Each rib of a parasol is pushed out by one of these, so we need 32 per parasol and 160,000 a year. Zero is the lower pivot.

Both pivots are 1.2 mm cords, 245 mm apart. The lower one sits in a slot of the runner, 2.8 mm wide, with its floor 4.5 mm below the cord and its end 5 mm behind it. The upper one sits in a slit of the rib, also 2.8 mm wide, whose bottom is 3.5 mm from the cord. The piece swings through about 60 degrees in the runner and 135 degrees in the rib.

Four 0.6 mm threads run from each piece to the next, at 60, 80, 100 and 120. The hardest case is the opening push, 50 N shared by all 32 at 23 degrees above horizontal, which makes 4 N of thrust in each. Expect damp.

At this number the piece has to come out of one set-up, so it is a plain bamboo strip of one section, with its ends rounded and its holes made in the same clamping, then oiled.

Thrust decides the width. At 2.5 mm wide and 6 mm deep it buckles sideways at π² × 12,000 × 7.8 / 245² = 15 N, nearly four times the load. At 1.5 mm it would buckle at about 3 N. More than 2.5 mm would use up the play in the slots, which is only 0.3 mm as it is and the point to watch in damp weather.

The ends have a 3 mm radius, which turns clear of the slit's bottom by 0.5 mm. All six holes are 1.5 mm, wide enough for the cord, and lie on the centre line with 2.25 mm of wood to the edge.

CAD program (CadQuery, mm):

```python
"""Strut."""

import cadquery as cq

CORD_HOLE = 1.5
STRUT_L, STRUT_W, STRUT_DEPTH = 245, 2.5, 6
LACE_HOLES = 60, 80, 100, 120

result = (
    cq.Workplane("XZ")
    .center(STRUT_L / 2, 0)
    .slot2D(STRUT_L + STRUT_DEPTH, STRUT_DEPTH)
    .center(-STRUT_L / 2, 0)
    .pushPoints([(x, 0) for x in (0, *LACE_HOLES, STRUT_L)])
    .circle(CORD_HOLE / 2)
    .extrude(STRUT_W / 2, both=True)
)
```
